- 3,000 a year, for the rear of a battery drawer: it anchors the block stop, the fuse and the leads.
- Datum, mm: drawer front y = 0, underside z = 0, middle x = 0.
- Welded into a steel channel 200.08 wide inside, floor top z 1.21. Pegs 2 in diameter stand 0.6 inward from the walls at (y, z) 549, 33.5; 555, 58.5; 549, 83.5.
- The stop's slotted wings rest at z 56 and take M5 bolts at x ±89.5, y 494 and 510. It pushes rearward with 820 N in a 3 g jolt, and may reach y 549 between x ±80.
- Fuse insulators, M6, at x 4.25 and 67.75, y 567. Earth terminal, M4, at x -19, y 572.
- Leads 5.3 thick need tying: one drops past x -24 from z 100, one crosses x -24 at z 34, one lies at x -49, y 570.
- The rear panel's flanges begin at y 582.

All these points sit on one saddle: a floor from y 550 to 581 with sides up to z 90 that lie flat on the channel's walls for spot welding. Galvanised sheet of 1.21, punched and folded, takes the press-in M4 stud and M5 nuts. It is 0.39 too thin for the insulators' two M6 studs, which need 1.6 to press into. So these two are pressed into a strip of 2 sheet, 88 x 24, which is then spot welded on the floor under the insulators. Their feet are 24 across and 63.5 apart, and 63.5 + 24 = 87.5, so the strip carries the whole of both. The floor has no holes there and closes off the studs' flush heads. The insulators and the fuse stand 2 higher on the strip, and the leads' designer is asked to raise the two ends at the fuse by 2.

From each side a strap runs forward to a rail whose top is folded inward at z 56, under the stop's wings. Each strap carries at most half the jolt, 410 N, on a section 17 high: 410 / (17 x 1.21) = 20 MPa in plain push. The bolts sit off the strap's line, so the rail is spot welded to the wall too. The side's front edge meets two pegs and a slot 3 wide takes the third, so the saddle finds its own place for welding.

A post 26 wide is folded up from the floor at x -24 to z 88. It gives the two leads something to be tied to in the open space. The ties pass under bridges, strips 4 wide raised 3 from the sheet, two on the post and one on the floor, so no loose clips are needed.

CAD program (FreeCAD, mm):

```python
"""Bulkhead."""

import math

import FreeCAD as App
import Part
from FreeCAD import Vector

T, R = 1.21, 1.0  # galvanised sheet, inner bend radius
BEND = T + R
W = 202.5
INNER_W = W - 2 * T
RELIEF, RELIEF_PAST = 1.5, 0.8  # slit beside a bend, and how far it runs past it
PEG_D = 2
SIDE_PEGS = [(549, 33.5), (555, 58.5), (549, 83.5)]
BOLT_X = 89.5
BOLT_Y = 502
BOLT_PITCH = 16
CLINCH_HOLE = 6.4
BULKHEAD_Y, BULKHEAD_TOP, BULKHEAD_FLOOR = (SIDE_PEGS[0][0] + PEG_D / 2, 581), 90, 2 * T
BULKHEAD_SLOT, BULKHEAD_SLOT_W = 8, 3
RAIL_X, RAIL_Y, RAIL_Z = 81.5, (486, 518), (36, 56)
RAIL_ROOT = RAIL_Z[1] - BEND - RELIEF_PAST
POST_X, POST_W, POST_TOP = -24, 26, 88
BRIDGE_L, BRIDGE_W, BRIDGE_H = 18, 4, 3  # for cable ties
POST_BRIDGES, FLOOR_BRIDGE = [(34, 0), (73, 90)], (-49, 570)  # height and turn; place
STUD_X = -19
STUD_Y = 572
FUSE_PITCH = 63.5
FUSE_X, FUSE_Y = 36, 567
STRIP_L, STRIP_W, STRIP_T = 88, 24, 2  # under the fuse insulators; their M6 press-in studs need 1.6 or more


def span(x, y, z):
    """A box between three pairs of coordinates."""
    return Part.makeBox(x[1] - x[0], y[1] - y[0], z[1] - z[0], Vector(x[0], y[0], z[0]))


def folded(start, corner, end, along):
    """Sheet bent square at the corner of its middle line, and extruded along a vector."""
    a = (start - corner).normalize()
    b = (end - corner).normalize()
    centre = corner + (a + b) * (R + T / 2)
    middle = (a + b) / math.sqrt(2)
    outer = [start - b * (T / 2), centre - b * BEND, centre - a * BEND, end - a * (T / 2)]
    inner = [end + a * (T / 2), centre - a * R, centre - b * R, start + b * (T / 2)]
    profile = Part.Wire([
        Part.LineSegment(outer[0], outer[1]).toShape(),
        Part.Arc(outer[1], centre - middle * BEND, outer[2]).toShape(),
        Part.LineSegment(outer[2], outer[3]).toShape(),
        Part.LineSegment(outer[3], inner[0]).toShape(),
        Part.LineSegment(inner[0], inner[1]).toShape(),
        Part.Arc(inner[1], centre - middle * R, inner[2]).toShape(),
        Part.LineSegment(inner[2], inner[3]).toShape(),
        Part.LineSegment(inner[3], outer[0]).toShape(),
    ])
    return Part.Face(profile).extrude(along)


def bore(d, x, y, z, t=T):
    """A hole down through the sheet, from a place on its upper face."""
    return Part.makeCylinder(d / 2, t, Vector(x, y, z - t))


def tie_bridge():
    """A strip of the sheet, cut along both sides and raised."""
    foot, top = BRIDGE_L / 2, BRIDGE_L / 2 - BRIDGE_H
    line = [(-foot, 0), (-top, BRIDGE_H), (top, BRIDGE_H), (foot, 0)]
    outline = [(x, z - T) for x, z in line] + line[::-1]
    points = [Vector(x, -BRIDGE_W / 2, z) for x, z in outline]
    return Part.Face(Part.makePolygon(points + points[:1])).extrude(Vector(0, BRIDGE_W, 0))


INSULATOR_X = [FUSE_X + side * FUSE_PITCH / 2 for side in (1, -1)]
BRIDGES = [
    App.Placement(
        Vector(POST_X, BULKHEAD_Y[0] + T, z),
        App.Rotation(Vector(1, 0, 0), -90) * App.Rotation(Vector(0, 0, 1), turn),
    )
    for z, turn in POST_BRIDGES
]
BRIDGES += [App.Placement(Vector(*FLOOR_BRIDGE, BULKHEAD_FLOOR), App.Rotation())]

side, floor, front = INNER_W / 2 - T / 2, BULKHEAD_FLOOR - T / 2, BULKHEAD_Y[0]
side_x = (side - T / 2, side + T / 2)

half = folded(
    Vector(0, front, floor),
    Vector(side, front, floor),
    Vector(side, front, BULKHEAD_TOP),
    Vector(0, BULKHEAD_Y[1] - front, 0),
)
# the rail slides in between the channel's pegs, until the side's edge meets them
root = span(side_x, (RAIL_Y[1], front), (RAIL_Z[0], RAIL_ROOT))
rail = folded(
    Vector(side, RAIL_Y[0], RAIL_Z[0]),
    Vector(side, RAIL_Y[0], RAIL_Z[1] - T / 2),
    Vector(RAIL_X, RAIL_Y[0], RAIL_Z[1] - T / 2),
    Vector(0, RAIL_Y[1] - RAIL_Y[0], 0),
)
half = half.fuse(root).fuse(rail).removeSplitter()
slot_z = SIDE_PEGS[1][1]
half = half.cut(span(
    side_x,
    (front - BULKHEAD_SLOT, front + BULKHEAD_SLOT),
    (slot_z - BULKHEAD_SLOT_W / 2, slot_z + BULKHEAD_SLOT_W / 2),
))
for y in (BOLT_Y - BOLT_PITCH / 2, BOLT_Y + BOLT_PITCH / 2):
    half = half.cut(bore(CLINCH_HOLE, BOLT_X, y, RAIL_Z[1]))
bulkhead = half.fuse(half.mirror(Vector(0, 0, 0), Vector(1, 0, 0))).removeSplitter()

relief_x = POST_W / 2 + RELIEF
relief_y = BEND + RELIEF_PAST
bulkhead = bulkhead.cut(span(
    (POST_X - relief_x, POST_X + relief_x),
    (front - relief_y, front + relief_y),
    (floor - T / 2, floor + T / 2),
))
post_side = POST_X - POST_W / 2
post = folded(
    Vector(post_side, front + 2 * BEND, floor),
    Vector(post_side, front + T / 2, floor),
    Vector(post_side, front + T / 2, POST_TOP),
    Vector(POST_W, 0, 0),
)
bulkhead = bulkhead.fuse(post).removeSplitter()

bridge = tie_bridge()
opening = Part.makeBox(BRIDGE_L, BRIDGE_W, T, Vector(-BRIDGE_L / 2, -BRIDGE_W / 2, -T))
for place in BRIDGES:
    bulkhead = bulkhead.cut(opening.transformed(place.toMatrix()))
    bulkhead = bulkhead.fuse(bridge.transformed(place.toMatrix()))
bulkhead = bulkhead.removeSplitter()

# the strip is spot welded on the floor after its studs are pressed in
bulkhead = bulkhead.fuse(span(
    (FUSE_X - STRIP_L / 2, FUSE_X + STRIP_L / 2),
    (FUSE_Y - STRIP_W / 2, FUSE_Y + STRIP_W / 2),
    (BULKHEAD_FLOOR, BULKHEAD_FLOOR + STRIP_T),
))
for x in INSULATOR_X:
    bulkhead = bulkhead.cut(bore(6, x, FUSE_Y, BULKHEAD_FLOOR + STRIP_T, STRIP_T))
bulkhead = bulkhead.cut(bore(4, STUD_X, STUD_Y, BULKHEAD_FLOOR))

result = bulkhead
Part.show(result)
```
